Cover a pool cleaner's watertight battery box against 3 m of water (0.03 MPa), in flame-retardant form, 20,000 a year, from moulds without inclined slides. Coordinates x (across), y (aft), z (up) start at the middle of the box's front wall, on its flange: the seal's centre line is 212 wide, from y=0 to 132, with 10 mm corners; 3.9 mm screws rise at (±36,−7), (±109,−7), (±36,139), (±109,139), (±113,65) and (±113,103); two pump seats with 44.4 mm square spigots centre on (±78,70.5,32.9), facing aft and 20° upward. A 108 × 60 mm board hangs with its top at z=27 on 2.9 mm screws at (±49.5,11) and (±49.5,47); five M8 sockets stand on the roof at y=28, 21 mm apart, two 3 mm electrodes at (±10,47); leads of 3.5 mm at (±80,−3.7,26) and 3 mm at (80,−8.5,26) need holding, and the cover itself must stay below z=65.

The cover has to seal, carry the board and face two leaning pumps. I mould it in flame-retardant PC-ABS.

Its front rises 62 mm to house the board. Behind that it drops to a flat shelf 4.2 thick, which continues as the sealing flange. The raised part's rear face leans 20°, so the pump seats stand square on it. A leaning bore would need an inclined slide. I cut level windows instead, 45.2 wide and 42.9 high, and leave the seats as separate pieces.

Walls are 3.5 thick. The roof spans 53 mm inside, so 3 m of water gives 0.5 × 0.03 × 53²/3.5² = 3.4 MPa.

Twelve bosses take the screws from below. The four board posts are 11.5 across at the roof and cored from outside, which keeps them from sinking. The electrodes get deep bosses, to be set in epoxy. Two forks at the front have slots 0.4 narrower than the leads, so they pinch the jackets.

The part in FreeCAD (millimetres):

```python
"""Hood. Axes run as in the brief, but the brief's datum lies at (0, 78, 86) here."""

import math
import FreeCAD as App
import Part
from FreeCAD import Vector

X, Z = Vector(1, 0, 0), Vector(0, 0, 1)
SIDES = (1, -1)
DRAFT = 0.7
LEAST_DRAFT = 0.55
THICK_FILLET = 2
PILOT_29 = 2.3
BOSS_29 = 6.2
PILOT_39 = 3.1
BOSS_39 = 8.2


def lean(height, angle=DRAFT):
    return height * math.tan(math.radians(angle))


def polar(radius, angle, centre=(0, 0)):
    return centre[0] + radius * math.cos(math.radians(angle)), centre[1] + radius * math.sin(math.radians(angle))


def rect(u, v, width, height):
    return [(u + a * width / 2, v + b * height / 2) for a, b in ((-1, -1), (1, -1), (1, 1), (-1, 1))]


PANEL_LEAD_D, SENSOR_LEAD_D, FORK_PINCH, FORK_THICK, FORK_DEPTH = 3, 3.5, 0.4, 2, 4.5
HOOD_FORK_X = 80
HOOD_FORK_Z = 112
PANEL_FORK_Y = 69.5
SENSOR_FORK_Y = 74.3
BOX_HALF = 106
BOX_FRONT = 78
BOX_REAR = 210
BOX_TOP = 86
BOX_WALL = 3.5
BOX_CORNER = 10
FLANGE = 12
FLANGE_THICK = 4.2
HOOD_SCREWS = [(x, y) for x in (-109, -36, 36, 109) for y in (BOX_FRONT - 7, BOX_REAR + 7)] + [(s * (BOX_HALF + 7), y) for s in SIDES for y in (143, 181)]
HOOD_TOP = 148
LEAD_Y, LEAD_X, ELECTRODES = 106, {"right sensor": -42, "charger": -21, "light": 0, "panel": 21, "left sensor": 42}, [(s * 10, 125) for s in SIDES]
BOARD_Y, BOARD_Z, BOARD_SIZE, BOARD_HOLES = 113, 111.4, (108, 60, 1.6), [(x, y) for x in (-49.5, 49.5) for y in (-24, 12)]
COLLAR = 9
PUMP_X, PUMP_Y, PUMP_Z, PUMP_TILT = 78, 157, 122, 20
PUMP_WAY = Vector(0, *polar(1, PUMP_TILT))


def both(half):
    """A symmetric outline from its half."""
    return [*half, *((-u, v) for u, v in half[::-1] if u)]


def sketch(u, v, width, height, z, radius):
    """A rectangle with rounded corners, on one level."""
    centres = rect(u, v, width - 2 * radius, height - 2 * radius)
    edges = []
    for centre, following, angle in zip(centres, centres[1:] + centres[:1], (180, 270, 0, 90)):
        edges.append(Part.makeCircle(radius, Vector(*centre, z), Z, angle, angle + 90))
        start, end = polar(radius, angle + 90, centre), polar(radius, angle + 90, following)
        edges.append(Part.makeLine(Vector(*start, z), Vector(*end, z)))
    return Part.Wire(edges)


def slab(u, v, width, height, start, end, radius, draft=DRAFT):
    """A block with rounded corners from start up to end; it narrows by the draft on its way."""
    inset = lean(end - start, draft)
    bottom = sketch(u, v, width, height, start, radius)
    top = sketch(u, v, width - 2 * inset, height - 2 * inset, end, radius - inset)
    return Part.makeLoft([bottom, top], True, True)


def sharp_slab(u, v, width, height, start, end, draft=DRAFT):
    """A block with sharp corners from start up to end; it narrows by the draft on its way."""
    inset = lean(end - start, draft)
    left, right, low, high = u - width / 2, u + width / 2, -v - height / 2, -v + height / 2
    # A wedge narrows along Y, so it is turned upright
    wedge = Part.makeWedge(left, start, low, low + inset, left + inset, right, end, high, high - inset, right - inset)
    return wedge.rotated(Vector(0, 0, 0), X, 90)


def cone(at, way, d, length, draft=DRAFT):
    if draft:
        return Part.makeCone(d / 2, d / 2 - lean(length, draft), length, at, way)
    return Part.makeCylinder(d / 2, length, at, way)


def posts(places, start, end, d, draft=DRAFT):
    """Round upright posts, d across at their start."""
    way = Vector(0, 0, 1 if end > start else -1)
    return [cone(Vector(*p, start), way, d, abs(end - start), draft) for p in places]


def holes(places, start, end, d, draft=0):
    return posts(places, start, end, d, draft)


def pilots(places, start, end, d):
    """Cored holes for thread-forming screws, d across half-way down."""
    return holes(places, start, end, d + lean(abs(end - start), LEAST_DRAFT), LEAST_DRAFT)


def edges_at(part, z):
    """A part's edges on one level."""
    return [edge for edge in part.Edges if all(abs(p.z - z) < 0.01 for p in edge.discretize(3))]


def fork_slot(d, x, y, z):
    """The slot for a lead that runs along X through a point: it opens upward, with a lead-in."""
    half, flare = (d - FORK_PINCH) / 2, FORK_DEPTH - 0.8
    outline = both([(half - lean(d / 2), -d / 2), (half + lean(flare), flare), (half + 0.5, FORK_DEPTH)])
    points = [Vector(x - FORK_THICK, y + u, z + v) for u, v in outline]
    return Part.Face(Part.makePolygon(points + points[:1])).extrude(X * (2 * FORK_THICK))


def box_slab(out, start, end, draft):
    """A slab with the dry box's outline, grown by `out`."""
    radius = BOX_CORNER + out
    return slab(0, (BOX_FRONT + BOX_REAR) / 2, 2 * (BOX_HALF + out), BOX_REAR - BOX_FRONT + 2 * out,
                start, end, min(radius, 8) if out > 6 else radius, draft)


def pump_place(out):
    """The point `out` along the pumps' axis, midway between them."""
    return Vector(0, PUMP_Y, PUMP_Z) + PUMP_WAY * out


def tower(wall):
    """The hood's raised front, whose rear face leans with the pumps."""
    body = box_slab(-wall, BOX_TOP, HOOD_TOP - wall, 1)
    behind = Part.makeBox(300, 300, 150, Vector(-150, -150, 0))
    behind.Placement = App.Placement(pump_place(-COLLAR - wall), App.Rotation(Z, PUMP_WAY))
    body = body.cut(behind)
    return body.makeFillet(THICK_FILLET, edges_at(body, HOOD_TOP - wall))


SEAT_SPIGOT = 44.4


def pump_windows():
    centre = pump_place(-COLLAR)
    size = SEAT_SPIGOT + 0.8, (SEAT_SPIGOT + 1.2) * PUMP_WAY.y
    # Drawn upright, then turned to narrow toward the front
    return [slab(s * PUMP_X, centre.z, *size, -centre.y - 10, -centre.y + 14, 12).rotated(Vector(0, 0, 0), X, 90) for s in SIDES]


BOARD_POSTS = [(x, BOARD_Y + y) for x, y in BOARD_HOLES]
ELECTRODE_D = 3

shelf, board_top = BOX_TOP + FLANGE_THICK, BOARD_Z + BOARD_SIZE[2]
hood = tower(0).fuse(box_slab(FLANGE, BOX_TOP, shelf, 1)).removeSplitter()
# The foot of the tower, without the flange's rim
foot = [e for e in edges_at(hood, shelf) if abs(e.CenterOfMass.x) < BOX_HALF and BOX_FRONT < e.CenterOfMass.y < BOX_REAR]
hood = hood.makeFillet(THICK_FILLET, foot)
forks = [sharp_slab(s * HOOD_FORK_X, BOX_FRONT - 4.8, FORK_THICK + 0.4, FLANGE + 2, shelf, HOOD_FORK_Z + FORK_DEPTH, LEAST_DRAFT) for s in SIDES]
hood = hood.fuse(forks).removeSplitter()
hood = hood.cut([fork_slot(SENSOR_LEAD_D, s * HOOD_FORK_X, SENSOR_FORK_Y, HOOD_FORK_Z) for s in SIDES])
hood = hood.cut(fork_slot(PANEL_LEAD_D, HOOD_FORK_X, PANEL_FORK_Y, HOOD_FORK_Z))
hood = hood.cut(tower(BOX_WALL))
hood = hood.cut(pump_windows())
hood = hood.fuse(posts(HOOD_SCREWS, shelf, BOX_TOP + 11, BOSS_39)).removeSplitter()
hood = hood.cut(pilots(HOOD_SCREWS, BOX_TOP, BOX_TOP + 11, PILOT_39))
# The main board hangs on four posts, cored from outside
hood = hood.fuse(posts(BOARD_POSTS, HOOD_TOP - 1, board_top + 9, 11.5)).removeSplitter()
hood = hood.fuse(posts(BOARD_POSTS, board_top + 9, board_top, BOSS_29 + 0.2)).removeSplitter()
hood = hood.cut(holes(BOARD_POSTS, HOOD_TOP, board_top + 12, 6.5, DRAFT))
hood = hood.cut(pilots(BOARD_POSTS, board_top, board_top + 8.7, PILOT_29))
hood = hood.cut(holes([(x, LEAD_Y) for x in LEAD_X.values()], HOOD_TOP, HOOD_TOP - BOX_WALL, 8.2))
hood = hood.fuse(posts(ELECTRODES, HOOD_TOP - 1, HOOD_TOP - 8, 8)).removeSplitter()
hood = hood.cut(holes(ELECTRODES, HOOD_TOP, HOOD_TOP - 8, ELECTRODE_D + 0.15))  # the electrodes are set in epoxy, which seals them

result = hood
Part.show(result)
```
